A water-based buffer, already filled into a glass electrode's inner tube, must be shut in for good, with the signal wire passing through the seal. The tube's bore is 3.6 mm and narrows to 1 mm over a length of 5 mm; the middle of this waist is the datum. Above and below, the bore widens again over 3.5 mm. The wire is platinum-clad, 0.5 mm thick, and runs on the axis. The buffer lies below the waist, under about 0.3 ml of air, and a PTFE liner will come down to 5 mm above the datum. The tube is fused inside a larger one, open only at the top, about 60 mm above. The seal must insulate, since the signal comes from a source of very high resistance. Annual quantity: 3,000.

A flame can't reach the waist, and its heat would boil the buffer. A rubber plug would have to slide past 60 mm of wire into a 1 mm bore. So I dose epoxy by needle and let it cure cold; it insulates and bonds to both glass and wire.

The resin fills the waist from 2.5 mm below the datum to 2.5 mm above it, where only 0.25 mm separates wire and glass. The narrow gap draws the resin in; the glass must be dried first. But the gap pulls with only about 0.3 kPa, and the 3 microlitres that fill the waist squeeze the air shut in below by 1%, which pushes back with 1 kPa. Alone, the resin would stop about a third of the way down. So the tube is dosed about 1.5 °C warmer than it cures, and the cooling air draws in the rest. Each degree moves the resin by 2 to 3 mm, so the temperature is then held within half a degree until it has gelled; the clear glass shows how far it has come.

It goes on 2 mm up into the widening bore and ends at 4.5 mm. There it is about 2.5 mm across, so it can't slip down through the waist, and it stays 0.5 mm short of the liner. The seal is 7 mm long and takes about 8 microlitres.

The part in build123d (millimetres):

```python
"""Lead potting. The datum, the middle of the waist, is at z = -40 (PINCH_Z); z points up the tube."""

from build123d import *

TUBE_D = 5
TUBE_WALL = 0.7
TUBE_END = -109.3
TUBE_TOP = 23
WIRE_D = 0.5
TUBE_BORE_R = TUBE_D / 2 - TUBE_WALL
FLARE_R = 4.8
PINCH_Z = -40
PINCH_BORE = 1
PINCH_L = 5
TUBE_INNER = [(3.9, TUBE_END), (FLARE_R - TUBE_WALL, -107, 0.7), (TUBE_BORE_R, -105.2, 1.7),
              (TUBE_BORE_R, PINCH_Z - 6, 4), (PINCH_BORE / 2, PINCH_Z - PINCH_L / 2), (PINCH_BORE / 2, PINCH_Z + PINCH_L / 2),
              (TUBE_BORE_R, PINCH_Z + 6, 4), (TUBE_BORE_R, TUBE_TOP)]
RESIN_TOP = PINCH_Z + 4.5


def rounded(corners):
    """A face through corners (x, y) or (x, y, radius)."""
    with BuildSketch() as face:
        Polygon(*[corner[:2] for corner in corners], align=None)
        for x, y, radius in (corner for corner in corners if len(corner) == 3):
            fillet(face.vertices().sort_by_distance((x, y, 0))[0], radius)
    return face.sketch


def turned(corners):
    """A profile revolved about z."""
    with BuildPart() as body:
        with BuildSketch(Plane.XZ):
            add(rounded(corners))
        revolve(axis=Axis.Z)
    return body.part


with BuildPart() as potting:
    add(turned([(WIRE_D / 2, TUBE_END), *TUBE_INNER, (WIRE_D / 2, TUBE_TOP)]))
    split(bisect_by=Plane.XY.offset(PINCH_Z - PINCH_L / 2))
    split(bisect_by=Plane.XY.offset(RESIN_TOP), keep=Keep.BOTTOM)

result = potting.part
```
